Two posts frame the open mouth of a transfer bay, a welded cabinet of which each line has two, so 240 posts a year. Each is 3,040 mm high and takes up the 60 between the cabinet's end and the first door's seam; side rails 60 × 60 butt on it with their middles 30, 835, 2,410 and 3,010 above its lower end, their outer faces 20 behind the doors' faces, and on the doors' side the hinges need a side face to be welded to across that 20. It bears a quarter of the bay's estimated 1,000 kg, or 2.5 kN, and drive and control cables climb its inner face from 1,120 to 2,700, in an air-conditioned hall.

The hinges decide the section. A 60 mm deep post would end level with the rails and leave nothing beside the door to weld a hinge to. I take a tube 60 × 80 × 3: 60 deep for the rails and 20 more to come flush with the doors.

Strength then follows by itself. Over 3,040 mm the tube buckles at about π² × 210,000 × 450,000 / 3,040² = 100 kN, against a load of 2.5.

It is S235, sawn square, welded into the frame and powder coated with it. Four pairs of Ø7 holes, 24 apart, go through the inner wall only, at 1,120, 1,670, 2,170 and 2,700 above the lower end. Cable ties loop through them, and the outer faces stay closed. The pairs are centred on the 80 mm width, so the same post serves both sides of the mouth.

The model, in FreeCAD:

```python
"""Bay corner post."""

import FreeCAD as App
import Part
from FreeCAD import Vector

BACK = Vector(0, 1, 0)
SKIRT = 130  # floor to the underside of every cabinet
FLUSH_POST = (60, 80, 3)  # w, h, wall


def spaced(count, pitch):
    return [(k - (count - 1) / 2) * pitch for k in range(count)]


BAY_TOP = 3170
TIE_SLOT = (12, 6, 24)
TIE_HOLE = 7
BAY_POST_TIE_Z = (1250, 1800, 2300, 2830)


def rounded(length, w, h, r):
    """Bar along x about its middle, with round corners; w lies along y."""
    bar = Part.makeBox(length, w, h, Vector(-length / 2, -w / 2, -h / 2))
    return bar.makeFillet(r, [e for e in bar.Edges if abs(e.BoundBox.XLength - length) < 0.01])


def box_tube(length, section, ties=()):
    """Hollow section along x about its middle, with pairs of holes at each x in its +y wall for cable ties."""
    w, h, wall = section
    tube = rounded(length, w, h, 2 * wall).cut(rounded(length, w - 2 * wall, h - 2 * wall, wall))
    holes = [
        Part.makeCylinder(TIE_HOLE / 2, max(section), Vector(x, 0, k), BACK)
        for x in ties
        for k in spaced(2, TIE_SLOT[2])
    ]
    return tube.cut(holes) if holes else tube


result = box_tube(BAY_TOP - SKIRT, FLUSH_POST, ties=[z - (SKIRT + BAY_TOP) / 2 for z in BAY_POST_TIE_Z])
Part.show(result)
```
